Inside a robot's body, one piece ties the lower covers to the central column. Datum: floor level under the robot's middle, x left, y back, z up.

- The column is 40 mm wide (x) and runs from y −30 to 50. A cross pin at y 10, 50 mm long, gives a rest at z 440. Its back has an 8 mm slot at x 0 for M6 nuts. The piece comes on over the column's top.
- Apron: two M4 bosses end at (±40, −146, 426).
- Front skirt: two pegs, 7.7 mm thick, pass y −116 at (±108, 426).
- Rear skirt: two M4 screws enter forward at (±60, 118, 456).
- Cables pass at x ±45 to ±65, within y ±26.
- An add-on module of 2 kg has M4 screws at x ±37.5, y −60 and −110.

The skirt leaves x ±150. A push on the apron may reach 206 N. 800 a year.

Each cover wants an upright face at its own place, so this is one level web with folded flanges, laser cut and bent from 2 mm S235, then zinc plated.

A closed opening, 40.6 mm wide, fits round the column. Its front edge stands 0.3 mm off the column. Behind, a 34 mm tab is folded up and takes two M6 screws. At each screw a 6.6 mm hole leaves 27.4 mm of the tab, or 18.3 mm³. If it alone held the module's moment, it would see 19.6 N × 95 mm / 18.3 mm³ = 102 MPa.

A push on the apron goes through the tab too, while the pin and the screws keep the web from tipping. The lower screw sits 15 mm above the web's middle, so the tab gives 206 × 15³ / (3 × 210,000 × 22.7) = 0.05 mm. The opening's front edge doesn't reach the column, and the screws get no relief from it. The push adds 206 × 15 / 18.3 = 169 MPa in the tab, at the lower screw. With the module's 102 MPa that would make 271 MPa, and S235 yields at 235 MPa, so the tab mustn't hold the module alone: the web has to lie on the pin before the screws are tightened. Then pin and tab, 41 mm apart, take the tipping from module and push as (19.6 × 95 + 206 × 15) / 41 = 121 N along the tab. That is 2 MPa more, and 171 MPa in all.

The front flange is 108 mm wide and folds down. With 206 N at its holes, 15 mm below the web's middle, its fold sees 206 × 15 / 72 = 43 MPa.

The pegs get plain 8.2 mm holes, so the front skirt just slides on. The rear flanges fold up and have holes for clinch nuts, since nobody can hold a nut there. Two slots of 26 × 64 mm pass the cables.

The part in CadQuery (millimetres):

```python
"""Shelf. Takes the screws and pegs of apron and skirts, and has room for add-on devices.

x and y are the brief's; z = 0 is the web's underside, 440 above the floor.
"""

from math import sqrt
import cadquery as cq

SHEET, HOLE_UP = 2, 14  # bent brackets, and how far their flanges' holes lie from the web
PEG_HOLE = 8.2
CLINCH = {3: (4.2, 6.3, 1.5), 4: (5.4, 7.9, 2)}  # self-clinching nuts for the bent brackets: hole, body, height
SHELF_APRON = (40, -146)
SHELF_SKIRT = (108, -116)
SHELF_REAR = (60, 118)
CLEAR = {2: 2.4, 3: 3.4, 4: 4.5, 5: 5.5, 6: 6.6, 8: 9}
COLUMN = (40, 80)
COLUMN_Y = 10
COLUMN_BACK, TAB_W, TAB_HOLES = COLUMN_Y + COLUMN[1] / 2, 34, (16, 40)
CABLE_WAY = (55, 26, 64)


def both(half):
    """An outline from its +x half."""
    return [*half, *((-x, y) for x, y in reversed(half))]


def flange(face, way, fold, width, height, spots, d):
    """A flange of the bracket sheet whose outside lies at face = (x, y), looking along way * y.

    It folds up (fold = 1) or down (fold = -1), and a tongue ties it to the web. Its holes are at spots = (x, z).
    """
    x, y = face
    near = SHEET if fold > 0 else 0  # the web's face that it folds toward
    far = near - fold * SHEET
    bend_y, bend_z = y - way * 2 * SHEET, near + fold * SHEET
    inner, outer = SHEET * sqrt(0.5), 2 * SHEET * sqrt(0.5)
    body = (
        cq.Workplane("YZ", origin=(x, 0, 0))
        .moveTo(bend_y - way * SHEET, far)
        .lineTo(bend_y, far)
        .threePointArc((bend_y + way * outer, bend_z - fold * outer), (y, bend_z))
        .lineTo(y, near + fold * height)
        .lineTo(y - way * SHEET, near + fold * height)
        .lineTo(y - way * SHEET, bend_z)
        .threePointArc((bend_y + way * inner, bend_z - fold * inner), (bend_y, near))
        .lineTo(bend_y - way * SHEET, near)
        .close()
        .extrude(width / 2, both=True)
    )
    drills = cq.Workplane("XZ", origin=(0, y, 0)).pushPoints(spots).circle(d / 2).extrude(3, both=True)
    return body.cut(drills)


(apron, nose), (skirt, cheek), (heel, rear), back = SHELF_APRON, SHELF_SKIRT, SHELF_REAR, 2.5 * SHEET

# the web
edge = [
    (apron + 14, nose + back),
    (apron + 22, cheek + 12),
    (skirt - 16, cheek + 12),
    (skirt - 12, cheek + back),
    (skirt + 12, cheek + back),
    (132, -60),
    (132, 50),
    (heel + 14, rear - back),
]
shelf = cq.Workplane("XY").polyline(both(edge)).close().extrude(SHEET)
for at, r in ((apron + 22, 4), (skirt - 16, 2), (132, 20)):
    shelf = shelf.edges("|Z").filter(lambda e: abs(abs(e.Center().x) - at) < 0.01).fillet(r)

# openings for the column and the cables, and a tab behind the column
column_front, column_rear = COLUMN_Y - COLUMN[1] / 2 - 0.3, COLUMN_BACK + 3 * SHEET
column_way = (
    cq.Workplane("XY")
    .center(0, (column_front + column_rear) / 2)
    .rect(COLUMN[0] + 0.6, column_rear - column_front)
    .extrude(SHEET)
    .edges("|Z")
    .fillet(1)
)
cable_ways = (
    cq.Workplane("XY")
    .pushPoints([(CABLE_WAY[0], 0), (-CABLE_WAY[0], 0)])
    .rect(*CABLE_WAY[1:])
    .extrude(SHEET)
    .edges("|Z")
    .fillet(10)
)
shelf = shelf.cut(column_way).cut(cable_ways)
shelf = shelf.union(
    flange((0, COLUMN_BACK), -1, 1, TAB_W, TAB_HOLES[1] + 6 + SHEET, [(0, z) for z in TAB_HOLES], CLEAR[6])
)

# flanges for the apron, the skirts and the rear
reach = HOLE_UP + 5 + SHEET
shelf = shelf.union(
    flange((0, nose), -1, -1, 2 * apron + 28, reach, [(apron, -HOLE_UP), (-apron, -HOLE_UP)], CLEAR[4])
)
for s in (1, -1):
    shelf = shelf.union(flange((s * skirt, cheek), -1, -1, 24, reach, [(s * skirt, -HOLE_UP)], PEG_HOLE))
    shelf = shelf.union(flange((s * heel, rear), 1, 1, 28, reach, [(s * heel, SHEET + HOLE_UP)], CLINCH[4][0]))

# holes for add-on devices
device_holes = (
    cq.Workplane("XY")
    .center(0, -85)
    .rarray(2 * 37.5, 2 * 25, 2, 2)
    .circle(CLEAR[4] / 2)
    .extrude(3, both=True)
)
shelf = shelf.cut(device_holes)

result = shelf
```
